A toy robot carries a blue accent on the middle of its white chest. This panel is that accent and has no other job.

- It sits in a recess in the ABS chest shell. The datum is the recess's flat floor, which measures 19.8 × 31.4 mm with rounded corners.
- The recess walls open outward at 14°. The chest surface round it lies roughly 0.5 to 3 mm above the floor, lowest at the bottom edge.
- The panel must stand proud of the chest all round, with no sharp edge.
- No fastener may show.
- A child may pry at it: it must stay on under a 70 N pull.
- It sees indoor use and drops from 850 mm.
- 100,000 are needed a year.

The panel must look solid, stay put and cost little. I mould it in blue ABS, the same plastic as the chest, so that solvent cement bonds the two and no paint is needed.

The outline is 19.4 × 31 mm, which leaves 0.2 mm a side at the recess floor. The sides rise 2 mm with 1° of draft. Above that a 42° bevel runs up another 2 mm, so the panel stands 4 mm above the floor and clears the chest surface everywhere, with a blunt edge.

A solid block 4 mm thick would sink as it cools, so the back is hollowed 2.2 mm deep. That leaves a 1.8 mm face and a rim about 2.4 mm wide. The rim is also the glue land: about 210 mm², so a 70 N pull puts 0.33 MPa on the cement.

CAD program (CadQuery, mm):

```python
"""Chest panel."""

import math
import cadquery as cq


def span(u0, u1, h0, h1):
    return [(u0, h0), (u1, h0), (u1, h1), (u0, h1)]


def profile(by, r):
    """The panel's outline with its sides moved out, its corners rounded by r."""
    points = span(-9.7 - by, 9.7 + by, 0 - by, 31 + by)
    return cq.Sketch().polygon(points + points[:1]).vertices().fillet(r).reset()


def prism(by, v0, v1, lean, r):
    """The outline drawn from v0 to v1; its sides lean out by so many degrees."""
    first = profile(by, r)
    last = profile(by + (v1 - v0) * math.tan(math.radians(lean)), r)
    return (
        cq.Workplane("XY")
        .placeSketch(
            first.moved(cq.Location(cq.Vector(0, 0, v0))),
            last.moved(cq.Location(cq.Vector(0, 0, v1))),
        )
        .loft(ruled=True)
    )


panel = (
    prism(0, 0, 2, -1, 2.5)
    .union(prism(-0.04, 2, 4, -42, 2.5))
    .cut(prism(-2.4, 0, 2.2, -10, 1))
)

result = panel
```
